- Passes finger pressure to five switches and keeps splashes off their circuit board.
- Datum: component face of the board, middle of the switch row; x along the row, z toward the user, mm.
- Switches: 6 square, 18.5 apart, tops at z = 4.3. They click after 0.25 at 1.6 N.
- A plastic panel lies from z = 5.6 to 8.1, with 13.6 x 8.6 openings (corners 2) over the switches. A 0.25 film on it has 14 x 9 openings.
- The board is screwed to 4.8 mm posts at (±28, -10.5) and (±28, 13.5), which press it toward the panel.
- Keys must return by themselves and be easy to find with a finger.
- Indoor use, occasional water or glycol. 1,500 pads a year.

Five keys, their springs and the seal can be one piece if it is elastic, so the pad is moulded in silicone. It is an upturned tray, 96 x 15 and 6 high, with 1 mm walls that stand on the board and a 1 mm skin across the top.

The skin's underside is moulded at 5.0, 0.7 above the switches, so that a pad at rest does not hold one down. Much of that gap goes when the board is screwed down: the bead is no softer than the wall below it, so the 0.6 of squeeze spreads over the full height of 6.2. With its underside at 4.6, the skin's edge would sink by 4.6 x 0.6 / 6.2 = 0.45, to 0.15 below the switches' tops, and the pad would press on them all the time. From 5.0, the underside comes to 5.0 x 5.6 / 6.2 = 4.52, 0.22 above the switches, and a key travels 0.22 + 0.25 = 0.47. Beside each key, 2.5 of free skin does the bending, and 5.5 separates neighbours so that one does not drag the next.

The keys are 13 x 8, clear of the panel by 0.3 all round. They rise 3.8 above the skin and, once the pad is squeezed, end about 1 mm proud of the film. A rim bead, 1 wide and 0.2 high, is squeezed against the panel when the board is screwed down, and so keeps splashes out.

CAD program (CadQuery, mm):

```python
"""Keypad. Five keys on a skin that spans the board's switches, 0.2 above them once the board squeezes the rim bead against the panel."""

import cadquery as cq

WALL = 2.5
PANEL_FLOOR = 4
POST_END = -4.1
KEY = (13, 8)
KEY_PITCH = 18.5
KEYS = 5
KEYPAD_RISE = 0.4  # makes up for the skin's sinking when the pad is squeezed
KEYPAD, KEYPAD_H, KEYPAD_BEAD = (96, 15), PANEL_FLOOR - WALL - POST_END + KEYPAD_RISE, 0.2
SKIN = 1

outline = cq.Sketch().rect(*KEYPAD).vertices().fillet(2.5)
inside = cq.Sketch().rect(KEYPAD[0] - 2 * SKIN, KEYPAD[1] - 2 * SKIN).vertices().fillet(2.5 - SKIN)
key_row = cq.Sketch().rarray(KEY_PITCH, 1, KEYS, 1).rect(*KEY).reset().vertices().fillet(2)

keys = cq.Workplane("XY", origin=(0, 0, KEYPAD_H)).placeSketch(key_row).extrude(3.8, taper=2)

pad = (
    cq.Workplane("XY")
    .placeSketch(outline)
    .extrude(KEYPAD_H + KEYPAD_BEAD)
    # hollow below the skin
    .faces("<Z")
    .workplane()
    .placeSketch(inside)
    .cutBlind(-(KEYPAD_H - SKIN))
    # recess inside the bead
    .faces(">Z")
    .workplane()
    .placeSketch(inside)
    .cutBlind(-KEYPAD_BEAD)
    .union(keys)
)

result = pad
```
